Under the lowest turn of a mixing auger we want two supports, so the wide flight doesn't sag or crack at its root. Both are the same piece. Each is welded to the central pipe, 355.6 mm in diameter, and to the underside of the flight, standing radially at 90° and 140° from its leading end.

The flight is a helix of 450 mm pitch. Its rim is at 659 mm radius at the first place and 584 at the second. At the first, its underside is only 127 mm above the tub floor. Count on a third of the full ration, 3.4 kN, pressing on each support 300 mm out from the pipe. Feed should slip past. 80 a year, in wet feed.

The load bends the brace most at the pipe and hardly at the tip, so a tapered plate fits: 330 mm long, 90 mm deep at the pipe and 15 at the tip. It is laser-cut from 10 mm S355 and painted with the auger.

The worst section is about 210 mm out, where the plate is 43 mm deep. There 3,400 N × 90 mm over 10 × 43² / 6 gives just under 100 MPa, with no help from the flight.

At the lower place 37 mm stay free above the floor. The tip ends at 508 mm radius, inside the rim at both places.

A helix is steeper near its axis. The top edge therefore drops by 2 mm at the pipe and by less than 1 at the tip, so that the thick plate fits under the twisted flight.

The model, in CadQuery:

```python
"""Flight brace."""

from math import pi
import cadquery as cq

CORE_D = 355.6
PITCH = 450

RISE = PITCH / 2 / pi

top = [(x, -5 * RISE / (CORE_D / 2 + x) - 0.05) for x in (330, 160, 60, 0)]  # its edge follows the flight's twist

result = (
    cq.Workplane("XY")
    .polyline([(0, -90), (25, -90), (330, -15)] + top)
    .close()
    .extrude(5, both=True)
)
```
